- Job: a sealed cover over the shift actuator and cable plugs on a sewer crawler's flat brass deck.
- Datum: the middle of the deck's rear edge; lengths run forward, heights up from the deck.
- Actuator: 26 to 84 mm forward, 16 mm wide, 20 mm high.
- Largest plug: 46 to 76 mm forward, on the centreline, its top at 31 mm. Others reach 25 mm sideways and 22 mm up.
- A cable slot in the deck lies 114 to 122 mm forward.
- Rails stand 40 mm either side of the centreline. Another sealed housing rests on them at 36.5 mm; a cable with a 9 mm plug goes up into it, 41 mm forward and 9 mm left.
- Three M12 cable glands leave at the rear, 13 mm up and 18 mm apart.
- The camera stops 158 mm forward.
- 1 bar inside; sewage outside.
- 100 a year.

Brass matches the deck, so sewage finds no galvanic pair between them. At 100 a year the housing is milled from block, which needs no pattern and leaves no pores to leak at 1 bar.

It is 79 mm wide, 0.5 mm clear of each rail, and its flat top lies level with them at 36.5 mm. An O-ring groove there seals the 11 mm cable hole against the housing above.

The room follows its contents. It is 52 mm wide up to 24 mm, and only 34 mm wide from there to 31 mm, over the largest plug. That lets the upper sides slope at 45 degrees and still leaves over 4 mm of wall. The roof is 5.5 mm thick, and the rear wall 10 mm, enough thread for the glands.

Six M3 screws stand outside the deck's O-ring, their heads sunk in the sides. Air at 1 bar lifts with 57 x 120 x 0.1 = 680 N, or 114 N a screw.

The part in build123d (millimetres):

```python
"""Rear housing. The origin is the middle of the crawler's front axle, x runs left and y rearward; the brief's datum lies at y = 386, z = 38."""

from build123d import *

X, Y, Z = Vector(1, 0, 0), Vector(0, 1, 0), Vector(0, 0, 1)
CUT = Mode.SUBTRACT
CLEAR = {2: 2.4, 2.5: 2.9, 3: 3.4, 4: 4.5, 5: 5.5, 6: 6.6, 8: 9}
CAP_HEAD = {2: 3.8, 2.5: 4.5, 3: 5.5, 4: 7, 5: 8.5, 6: 10}
GROOVE_W = 2.4
GROOVE_H = 1.35
AXLE_PITCH = 145
AXLES = {"front": 0, "middle": AXLE_PITCH, "rear": 2 * AXLE_PITCH}
REAR = 386
DECK = 38
BAY = 33
BAY_R = 8.5
BAY_FRONT = -10
BAY_REAR = 375
GEAR_ROOM = 20.3
HUMP, HUMP_FLAT, HUMP_FOOT, HUMP_BROW, HUMP_SHOULDER, HUMP_TOP = 39.5, 19.5, 243, 264, 54.5, 74.5
HUMP_RECESS = (30.5, 50, 283, 355, 4.5)
HUMP_ROOM, HUMP_LOFT, LOFT_CEILING = (-26, 26, 261, 376, 6.5), (-17, 17, 270, 372, 6.5), 69
HUMP_CEILING = 62
HUMP_SEAT = 52
GLAND_Z = 51
GLANDS_X = (-18, 0, 18)
HUMP_SCREWS = [(s * 34, y) for s in (1, -1) for y in (275, 318, 360)]
LIFT_RISER = (9, 345)
LIFT_RISER_D = 11
TRAIN_MODULE = 1.25
TRAIN_TEETH = 29
TRANSFER_TEETH = 23
PINION_TEETH = 17
TRANSFER_Y = AXLES["rear"] + TRAIN_MODULE * (TRAIN_TEETH + TRANSFER_TEETH) / 2
PINION_Y = TRANSFER_Y + TRAIN_MODULE * (TRANSFER_TEETH + PINION_TEETH) / 2
HOUSING_ROOM = (-28, 28, 279.8, 386, 6.5)
SENSOR = (-91, 91, 144, 424, 28)
SENSOR_WALL = 15
MOTOR_ROOM = (68, 96, -13, 13, 6.5)
BELT_ROOM = (-15.5, 91, -15, 15, 14.5)
ZOOM_ROOM = (-22, 22, -17, 17, 6.5)


def at(origin, z=Z, x=None):
    return Location(Plane(origin=origin, x_dir=x, z_dir=z))


def on_z(z, points):
    return [(x, y, z) for x, y in points]


def rect(u0, u1, v0, v1, r=0):
    return [(u0, v0, r), (u1, v0, r), (u1, v1, r), (u0, v1, r)]


def grown(box, by):
    u0, u1, v0, v1, r = box
    return u0 - by, u1 + by, v0 - by, v1 + by, r + by


def both(half):
    """A whole outline from its right half."""
    return [*half, *[(-u, *rest) for u, *rest in reversed(half) if u]]


def outline(plane, corners):
    """A polygon; a third number rounds that corner."""
    with BuildSketch(plane) as sketch:
        Polygon(*[tuple(c[:2]) for c in corners], align=None)
        for u, v, r in (c for c in corners if len(c) > 2 and c[2]):
            fillet(sketch.vertices().sort_by_distance((u, v, 0))[0], r)
    return sketch.sketch


def across(way, level):
    """The sketch plane across an axis: (y, z), (x, z) or (x, y)."""
    return Plane(origin=way * level, x_dir=Y if way == X else X, z_dir=-Y if way == Y else way)


def prism(way, start, end, corners, mode=Mode.ADD):
    extrude(outline(across(way, start), corners), end - start, dir=way, mode=mode)


def rods(points, way, d, length, mode=Mode.ADD):
    with Locations(*[at(p, way) for p in points]):
        Cylinder(d / 2, length, align=(Align.CENTER, Align.CENTER, Align.MIN), mode=mode)


def holes(points, way, d, depth):
    rods(points, way, d, depth, CUT)


def counterbored(points, way, m, sunk, through, d=None):
    holes(points, way, CLEAR[m], through)
    holes(points, way, d or CAP_HEAD[m] + 1, sunk)


def seal_groove(way, face, into, path):
    """An O-ring's groove along a rounded rectangle; into is +1 or -1 along the axis."""
    plane = across(way, face)
    band = outline(plane, rect(*grown(path, GROOVE_W / 2))) - outline(plane, rect(*grown(path, -GROOVE_W / 2)))
    extrude(band, GROOVE_H, dir=way * into, mode=CUT)


GEAR_POCKET = (-GEAR_ROOM, PINION_Y + 14, -GEAR_ROOM, GEAR_ROOM, GEAR_ROOM - 0.5)
SENSOR_ROOM = grown(SENSOR, -SENSOR_WALL)
SEAL_PATHS = {"Side cover": grown(GEAR_POCKET, 3), "Rear housing": grown(HUMP_ROOM, 2.4), "Lift cover": grown(HOUSING_ROOM, 2.4), "Sensor": grown(SENSOR_ROOM, 3),
              "Fork arm": grown(MOTOR_ROOM, 2.5), "Guard": grown(BELT_ROOM, 2.7), "Face plate": grown(ZOOM_ROOM, 2.3), "Belly": grown((-BAY, BAY, BAY_FRONT, BAY_REAR, BAY_R), 2.2)}

with BuildPart() as part:
    prism(Y, HUMP_FOOT, REAR, both([(HUMP, DECK), (HUMP, HUMP_SHOULDER), (HUMP_FLAT, HUMP_TOP)]))
    prism(X, -HUMP, HUMP, [(HUMP_FOOT, DECK + 2), (HUMP_BROW, HUMP_TOP), (HUMP_FOOT, HUMP_TOP)], CUT)
    for s in (1, -1):
        prism(Z, HUMP_SEAT, HUMP_TOP, rect(*[s * x for x in HUMP_RECESS[:2]], *HUMP_RECESS[2:]), CUT)
    prism(Z, DECK, HUMP_CEILING, rect(*HUMP_ROOM), CUT)
    prism(Z, DECK, LOFT_CEILING, rect(*HUMP_LOFT), CUT)
    seal_groove(Z, DECK, 1, SEAL_PATHS["Rear housing"])
    counterbored(on_z(HUMP_TOP, HUMP_SCREWS), -Z, 3, HUMP_TOP - HUMP_SEAT, HUMP_TOP - DECK)
    holes([(x, REAR, GLAND_Z) for x in GLANDS_X], -Y, 12, 14)  # M12 x 1.5 cable glands
    holes(on_z(HUMP_TOP, [LIFT_RISER]), -Z, LIFT_RISER_D, HUMP_TOP - HUMP_CEILING)
    holes(on_z(HUMP_TOP, [LIFT_RISER]), -Z, 14 + 2 * GROOVE_W, GROOVE_H)

result = part.part
```
